A hand-operated clamp presses a glass-faced gel pack against a sealed frame. Heights are from the stop it stands on.

- Grip: from the bottom of a groove behind the frame to the glass, 10.7 mm with thick gels, 9.95 mm with thin.
- The groove is upright, 2 mm radius and 1 mm deep, 5 mm in from the frame's edge. It runs up from the stop, which is on this side only. A hose passes below.
- Press the glass 6 mm in from the same edge. A rim lies 9.5 mm below the stop.
- A lid guard, 5.5 mm wide, hangs midway between the two sides down to +27, up to 5 mm outside the frame's edge.
- Spring supplied: 13 mm outside, 1.3 mm wire, 40 mm free, 2.2 N/mm.
- At least 35 N on thick gels; open with at most 60 N.
- Wet hands, buffer splashes; 12,000 a year.

I mould it in one piece in polypropylene, which stands repeated bending: two leaves joined by a web 1.5 mm thick and 14 mm long.

The spring sits between the wings, 25 mm long, and pushes with 33 N. It acts 14.5 mm from the web and the jaws 13 mm on average, so they grip with 37 N. A 13° pinch opens them 3 mm, enough to leave the groove, for 46 N at the fingers. The web is then strained 1.2%. Buttresses on both sides of it meet just beyond that angle and prevent overbending. They end below the lid's guard.

The glass jaw is 55 mm high, to spread the load, and reaches 8.5 mm below the stop. The other leaf is 38 mm high and stands on it. Both beads end in narrow lands without draft, so they bear along their whole length. A cross on each wing centres the spring.

Polypropylene creeps, so some grip will be lost with age.

The model, in CadQuery:

```python
"""Clamp. Two leaves on a flexing web. The long jaw (-Y) presses the glass; the short jaw's bead lies in the frame's groove.
The origin is in the middle of the web, half-way up the clamp, so the stop lies at Z = -19."""

import cadquery as cq

DRAFT, FINE_DRAFT = 1, 0.6
WALL = 2
FACE_Y = 21.5
BACK_Y = 14.5
SEAL_GAP = 0.2
JAW_X = 46
JAW_GROOVE_DEPTH = 1
RIB_T = 1.5
GLASS_T = 2
ALUMINA_T = 1
GEL_T = 1.5
CLAMP_X, CLAMP_Y = 58.5, 20.5
LEAF_T, LEAF_Y, WING_Y, WEB_T = 3, 8.5, 14, 1.5
JAW_L, STEP, WING_L, BEAD_R, BEAD_OUT = 13.5, (1, 7), 21, 1.8, 0.6
JAW_H = 55
WING_H = 38
CREST_R, CREST_H, CREST_CUT = 1.5, 0.15, 0.45
BUTT_X, BUTT_T, BUTT_H, BUTT_GAP = 4.8, 1.8, 12, 1.4
SPRING_X = 14.5
SPRING_D = 13
SPRING_WIRE = 1.3
ALUMINA_Y = FACE_Y + SEAL_GAP
GLASS_Y = ALUMINA_Y + ALUMINA_T + GEL_T
SPRING_L = 2 * WING_Y - LEAF_T


def plan(plate):
    """The outline of a plate's top, with the corners at the web rounded."""
    face = plate.faces(">Z").val()
    corners = [v for v in face.Vertices() if abs(abs(v.X) - WEB_T / 2) < 0.01 and abs(v.Y) < LEAF_Y]
    return cq.Workplane(obj=face.fillet2D(0.4, corners).outerWire()).toPending()


tip = WING_L + BEAD_R
spine = cq.Wire.makePolygon(
    [cq.Vector(0.5 - JAW_L, LEAF_Y), cq.Vector(STEP[0], LEAF_Y), cq.Vector(STEP[1], WING_Y), cq.Vector(WING_L, WING_Y)]
).fillet(2.5)
leaves = (
    cq.Workplane(obj=spine.offset2D(LEAF_T / 2)[0])
    .toPending()
    .extrude(-1)
    .mirror("XZ", union=True)
    .union(cq.Workplane(origin=(0, 0, -0.5)).box(WEB_T, 2 * LEAF_Y, 1))
)
wing_beads = [(WING_L, WING_Y + BEAD_OUT), (WING_L, -WING_Y - BEAD_OUT)]
plate = leaves.union(cq.Workplane().pushPoints(wing_beads).circle(BEAD_R).extrude(-1))

# the beads run into the leaves above the middle and meet them in sharp corners below it
clamp = (
    plan(plate)
    .extrude(JAW_H / 2, taper=FINE_DRAFT)
    .union(plan(leaves).extrude(-JAW_H / 2, taper=FINE_DRAFT))
    .union(cq.Workplane().pushPoints(wing_beads).circle(BEAD_R).extrude(-JAW_H / 2, taper=FINE_DRAFT))
)

groove, glass = CLAMP_Y - BACK_Y - JAW_GROOVE_DEPTH + 0.05, CLAMP_Y - GLASS_Y - GLASS_T
# the two gripping beads, each with a crest
for x, y, s in ((JAW_X - CLAMP_X, groove, 1), (-JAW_L, glass, -1)):
    bead = (
        cq.Workplane()
        .center(x, y + s * (BEAD_R + CREST_H))
        .circle(BEAD_R)
        .extrude(JAW_H / 2, taper=FINE_DRAFT, both=True)
    )
    crest = (
        cq.Workplane()
        .center(x, y + s * (CREST_R - CREST_CUT))
        .polygon(4, 2 * CREST_R)
        .extrude(JAW_H / 2, taper=FINE_DRAFT, both=True)
    )
    clamp = clamp.union(bead).union(crest)

# the crests end in narrow lands without draft, which bear along their whole length
clamp = clamp.cut(
    cq.Workplane(origin=(-JAW_L, (groove + glass) / 2, 0)).box(4 * BEAD_R, groove - glass, JAW_H)
)

# the wings are lower than the long jaw, whose bead has a square lower end
side = (
    cq.Workplane("XZ", origin=(0, 2 * WING_Y, 0))
    .polyline([
        (tip, -WING_H / 2), (tip, WING_H / 2), (STEP[1] + 1, WING_H / 2), (STEP[0], JAW_H / 2),
        (-JAW_L - 3, JAW_H / 2), (-JAW_L - 3, -JAW_H / 2), (STEP[0], -JAW_H / 2), (STEP[1] + 1, -WING_H / 2),
    ])
    .close()
    .extrude(4 * WING_Y)
    .edges("|Y")
    .filter(lambda e: e.Center().x > -JAW_L or e.Center().z > 0)
    .fillet(2)
)
clamp = clamp.intersect(side)

# the web slopes down to the short jaw
slope = (
    cq.Workplane("YZ", origin=(-2 * tip, 0, 0))
    .polyline([
        (-2 * WING_Y, 0), (2 * WING_Y, 0), (2 * WING_Y, WING_H / 2), (LEAF_Y - 4, WING_H / 2),
        (3 - LEAF_Y, JAW_H / 2), (-2 * WING_Y, JAW_H / 2),
    ])
    .close()
    .extrude(4 * tip)
    .mirror("XY", union=True)
)
clamp = clamp.intersect(slope)

# buttresses beside the web meet at the full swing, open or shut
for x, reach in ((-BUTT_X, LEAF_Y), (BUTT_X, WING_Y - WALL)):
    y = (reach + BUTT_GAP / 2) / 2
    clamp = clamp.union(
        cq.Workplane()
        .pushPoints([(x, y), (x, -y)])
        .rect(BUTT_T, reach - BUTT_GAP / 2)
        .extrude(BUTT_H / 2, taper=FINE_DRAFT, both=True)
    )

cross = SPRING_D - 2 * SPRING_WIRE - 0.4
cross_y = (SPRING_L - LEAF_T / 2) / 2
for width, height in ((cross, RIB_T), (RIB_T, cross)):  # a cross on each wing centres the spring
    clamp = clamp.union(
        cq.Workplane()
        .pushPoints([(SPRING_X, cross_y), (SPRING_X, -cross_y)])
        .rect(width, 1.5 * LEAF_T)
        .extrude(height / 2, taper=2 * DRAFT, both=True)
    )

result = clamp
```
